This piece closes the underside of a small servo. Sizes are from the centre of the case, z up from its underside.

1. It meets an aluminium frame, 41 x 20 mm, at z 3.0. The frame is rebated 1.6 deep to 1.0 from its outside, except within 1.75 of each screw's axis.
2. It holds a 0.8 mm circuit board up against the rebate's ceiling at z 4.6, from x -1.5 to 17.6. The board is 17.7 wide as far as x 15.2, and 11.6 beyond.
3. A 15 mm motor at (-10.7, 0) reaches down to z 2.6, and its solder tags to 1.6.
4. Four 2 mm screws at (±18, ±7.7) enter from below. Their heads are 3.6 x 1.1, and nothing may stand below z 0.
5. The lower half of a lead grommet sits at the end x 20.5: 1.6 high, 6.4 wide at the neck and 8.0 at the flange.
6. The case must pass a 41.5 x 20.5 opening.
7. Dry use; 50,000 a year.

The frame, the board and the motor's tail leave 3 mm for a floor, four clamping points and a locating edge, so I mould them as one tray in PA6-GF30. The rim is 40.7 x 19.8, just inside the frame.

Corner notches 1.2 deep sink the 1.1 mm screw heads. Above each notch 1.8 mm of solid plastic is clamped against the frame. These lands are rounded on the inside and pass the motor by about 0.14 mm.

A lip 0.9 thick enters the rebate with 0.1 play. It stands 1.4 high round the motor but only 0.6 under the board, where two pointed pips on each side rise to z 3.95 and pinch the board against the ceiling at 4.6 without a screw. The board's thickness varies by about 0.08, so under a plain lip at z 3.8 a thin board would lie loose, and a thick one would hold the rim off the frame. The board crushes the pips by 0.07 to 0.23, and the lip at z 3.6 stays 0.12 clear of the thickest. They are points, not ribs across the lip, so that each yields under about 15 N at most and the tray hardly bows between its screws.

The floor is 1.0 thick, which leaves 0.6 below the solder tags. A notch in the end wall takes the grommet's lower half. The outer sides have 2° of draft, and the mould parts at the rim. The lip, the hollow, the grommet's notch and the screw holes have 0.5°, for with none they would drag on the mould. So the lip thins and the openings widen upward; over the hollow's 3.4 mm that is 0.03 mm a side.

CAD program (CadQuery, mm):

```python
"""Base. The band is the aluminium frame that it meets."""

from math import radians, tan
import cadquery as cq

CASE_L = 41.0
CASE_W = 20.0
BASE_H = 3.0
SHELL_L, SHELL_W, SHELL_R = 40.7, 19.8, 1.4  # the rim, where it meets the band
SCREW_X = 18.0
SCREW_Y = 7.7
SCREW_HEAD_D = 3.6
SCREW_CLEAR = 2.3
CORNERS = [(sx * SCREW_X, sy * SCREW_Y) for sx in (-1, 1) for sy in (-1, 1)]
INSIDE_R = 0.3
REBATE_WALL = 1.0
REBATE_H = 1.6
REBATE_R = 1.7
LAND, LAND_R = 1.75, 1.2  # the rebate stays so far from each case screw, which clamps the base on solid metal
BASE_DRAFT, BASE_EDGE, NOTCH, NOTCH_H = 2.0, 0.3, 4.5, 1.2
INNER_DRAFT = 0.5  # lip, hollow, grommet's notch and screw holes, which leave the mould upward
FLOOR_T, LIP_T, LIP_H, LIP_PLAY = 1.0, 0.9, 1.4, 0.1
BOARD_T = 0.8
BOARD_X0 = -1.5
BOARD_TOP, BOARD_PLAY = BASE_H + REBATE_H, 0.15
BOARD_Z = BOARD_TOP - BOARD_T
LIP_ROOM, PIP_CRUSH, PIP_D, PIP_TIP_D = 0.2, 0.15, 0.5, 0.1  # the lip stays clear of the board; its pips press the board up, and take up the 0.08 by which it varies
PIPS = [(x, side * (CASE_W / 2 - REBATE_WALL - LIP_PLAY - LIP_T / 2)) for x in (1.0, 13.0) for side in (-1, 1)]
LEAD_Z = BASE_H  # the lead leaves at the seam and its grommet lies flush, so that the case tilts into a 41.5 x 20.5 opening
NECK_W, GROMMET_H, FLARE, FLANGE, FLANGE_T = 6.4, 2 * REBATE_H, 0.5, 0.8, 1.5


def cross(x, y, land_x, land_y, corner_r, land_r):
    """A cross that reaches to x and y and leaves the four corners standing."""
    points = [
        (x, -land_y), (x, land_y), (land_x, land_y), (land_x, y),
        (-land_x, y), (-land_x, land_y), (-x, land_y), (-x, -land_y),
        (-land_x, -land_y), (-land_x, -y), (land_x, -y), (land_x, -land_y),
    ]
    return (
        cq.Sketch()
        .face(cq.Wire.makePolygon([cq.Vector(*p) for p in points], close=True))
        .vertices("not (<X or >X or <Y or >Y)")
        .fillet(land_r)
        .reset()
        .vertices("<X or >X or <Y or >Y")
        .fillet(corner_r)
        .reset()
    )


def drafted_cross(z, height, taper, x, y, land_x, land_y, corner_r, land_r):
    """The cross at z, drawn out by height, up or down; it narrows with a positive taper."""
    d = abs(height) * tan(radians(taper))
    start = cross(x, y, land_x, land_y, corner_r, land_r)
    end = cross(x - d, y - d, land_x - d, land_y - d, corner_r - d, land_r + d)
    return (
        cq.Workplane(origin=(0, 0, z))
        .placeSketch(start, end.moved(cq.Location(cq.Vector(0, 0, height))))
        .loft(ruled=True)
    )


def rebate_block(z, height, inset):
    """The band's rebate, less the inset, widening from z."""
    return drafted_cross(
        z, height, -INNER_DRAFT,
        CASE_L / 2 - REBATE_WALL - inset, CASE_W / 2 - REBATE_WALL - inset,
        SCREW_X - LAND - inset, SCREW_Y - LAND - inset,
        REBATE_R - inset, LAND_R + inset,
    )


def grommet_notch():
    """Flange, neck and flare, with the band's outer face at x = CASE_L / 2."""
    at, neck, height = CASE_L / 2, NECK_W / 2, GROMMET_H / 2
    half = [(-REBATE_WALL - FLANGE_T, neck + FLANGE), (-REBATE_WALL, neck + FLANGE), (-REBATE_WALL, neck), (-FLARE, neck), (0, neck + FLARE)]
    points = [(at + x, -y) for x, y in half] + [(at + x, y) for x, y in half[::-1]]
    top = cq.Wire.makePolygon([cq.Vector(x, y, LEAD_Z) for x, y in points], close=True)
    bottom = top.offset2D(-height * tan(radians(INNER_DRAFT)), "intersection")[0]
    bottom = bottom.moved(cq.Location(cq.Vector(0, 0, -height)))
    return cq.Workplane(obj=cq.Solid.makeLoft([top, bottom], True))


base = (
    cq.Workplane(origin=(0, 0, BASE_H))
    .rect(SHELL_L - 2 * SHELL_R, SHELL_W - 2 * SHELL_R)
    .offset2D(SHELL_R)
    .extrude(-BASE_H, taper=BASE_DRAFT)
    .faces("<Z")
    .edges()
    .chamfer(BASE_EDGE)
)

# notches for the screw heads
notches = (
    cq.Workplane()
    .rarray(SHELL_L, SHELL_W, 2, 2)
    .rect(2 * NOTCH - SCREW_HEAD_D, 2 * NOTCH - SCREW_HEAD_D)
    .offset2D(SCREW_HEAD_D / 2)
    .extrude(NOTCH_H, taper=BASE_DRAFT)
)
base = base.cut(notches)

# lip in the band's rebate, lower under the board, which lies on its pips
base = base.union(rebate_block(BASE_H + LIP_H, -LIP_H, LIP_PLAY))
board_room = (
    cq.Workplane(origin=(BOARD_X0 - BOARD_PLAY + CASE_L / 2, 0, BOARD_Z - LIP_ROOM))
    .rect(CASE_L, CASE_W)
    .extrude(LIP_H, taper=-INNER_DRAFT)
)
flange_room = (
    cq.Workplane(origin=(CASE_L / 2, 0, BASE_H))
    .rect(6, NECK_W + 2 * FLANGE + 0.4)
    .extrude(2, taper=-INNER_DRAFT)
)
base = base.cut(board_room).cut(flange_room)
pip = cq.Solid.makeCone(PIP_D / 2, PIP_TIP_D / 2, LIP_ROOM + PIP_CRUSH)
pips = (
    cq.Workplane(origin=(0, 0, BOARD_Z - LIP_ROOM))
    .pushPoints(PIPS)
    .eachpoint(lambda loc: pip.moved(loc))
)
base = base.union(pips)

# hollow, with a shelf round each notch
shelf, inside = NOTCH_H + FLOOR_T, REBATE_WALL + LIP_PLAY + LIP_T
base = base.cut(rebate_block(shelf, BASE_H, LIP_PLAY + LIP_T))
floor = drafted_cross(
    shelf, FLOOR_T - shelf, INNER_DRAFT,
    CASE_L / 2 - inside, CASE_W / 2 - inside,
    SHELL_L / 2 - NOTCH - FLOOR_T, SHELL_W / 2 - NOTCH - FLOOR_T,
    REBATE_R - LIP_PLAY - LIP_T, SCREW_HEAD_D / 2 + FLOOR_T,
)
base = base.cut(floor)
base = base.edges(
    cq.selectors.BoxSelector((-CASE_L, -CASE_W, FLOOR_T - 0.01), (CASE_L, CASE_W, FLOOR_T + 0.01))
).fillet(INSIDE_R)

base = base.cut(grommet_notch())  # notch for the grommet
screw_holes = (
    cq.Workplane()
    .pushPoints(CORNERS)
    .circle(SCREW_CLEAR / 2)
    .extrude(BASE_H, taper=-INNER_DRAFT)
)
result = base.cut(screw_holes)
```
